- Carries a servo motor inside a robot's cast arm and lets its timing belt be tensioned.
- 800 needed a year; two in each arm.
- Datum: motor axis at mid-adjustment, z = 0 on the arm's ledges, y along the arm.
- Motor: 60 mm square, behind the ledge plane. Pilot 50 mm across and 2.5 high; four M5 screws on a 70 mm circle at 45°, coming from the motor's side through its 7 mm flange.
- Ledges: one on each side of a 63 mm wide opening, out to x = ±42, from y = −30 to 14. M4 threads at x = ±36.5, y = −16 and 0.
- The belt runs within 14° of y; its centre distance must change by at least 3 mm.
- The pulley begins at z = 8.5.
- Worst load: 4.4 N m on a pulley of 15.9 mm pitch radius.
- Enclosed and dry.

Since the motor hangs behind the ledges and its screws come from behind, the plate must lie on top and hold the threads. That makes it a flat part, cut by laser from 5 mm S235, tapped and zinc plated. At 5 mm it leaves 3.5 mm to the pulley.

The body is 61 × 62 mm, about the motor's size. Two ears widen it to 83 mm over the ledges, between y = −24 and 8, so they stay on the machined faces at both ends of the adjustment. The 50.3 mm bore centres the motor's pilot.

Four slots, 8 × 4.5 mm, give 3.5 mm of travel along y. With the belt 14° off that line, 3.4 mm reaches the centre distance.

The torque sets the belt's two runs 4.4 / 0.0159 = 280 N apart. With 60 N left in the slack run to keep it taut, they pull the plate with 340 + 60 = 400 N. Four M4 screws at 4 kN each hold 4 × 4000 × 0.15 = 2400 N by friction, so the plate needs no jacking screw to stay put.

CAD program (CadQuery, mm):

```python
"""Large motor plate."""

import cadquery as cq

CLEARANCE = {4: 4.5}

PILOT = 50
CIRCLE = 70
SCREW = 5
MOTOR_PLATE_T = 5

half = [(30.5, -31), (30.5, -24), (41.5, -24), (41.5, 8), (30.5, 8), (30.5, 31)]
outline = [*half, *((-x, y) for x, y in reversed(half))]

plate = (
    cq.Workplane("XY")
    .polyline(outline)
    .close()
    .extrude(MOTOR_PLATE_T)
    .edges("|Z and (not (>X or <X or >Y or <Y))")
    .fillet(2)
    .edges("|Z and (>X or <X or >Y or <Y)")
    .fillet(3)
)

pilot = cq.Workplane("XY").circle(PILOT / 2 + 0.15).extrude(MOTOR_PLATE_T)

# Slides on its slots to tension the belt.
slots = (
    cq.Workplane("XY", origin=(0, -8, 0))
    .rarray(73, 16, 2, 2)
    .slot2D(CLEARANCE[4] + 3.5, CLEARANCE[4], 90)
    .extrude(MOTOR_PLATE_T)
)

motor_screws = (
    cq.Workplane("XY")
    .polarArray(CIRCLE / 2, 45, 360, 4)
    .circle(SCREW / 2)
    .extrude(MOTOR_PLATE_T)
)

result = plate.cut(pilot).cut(slots).cut(motor_screws)
```
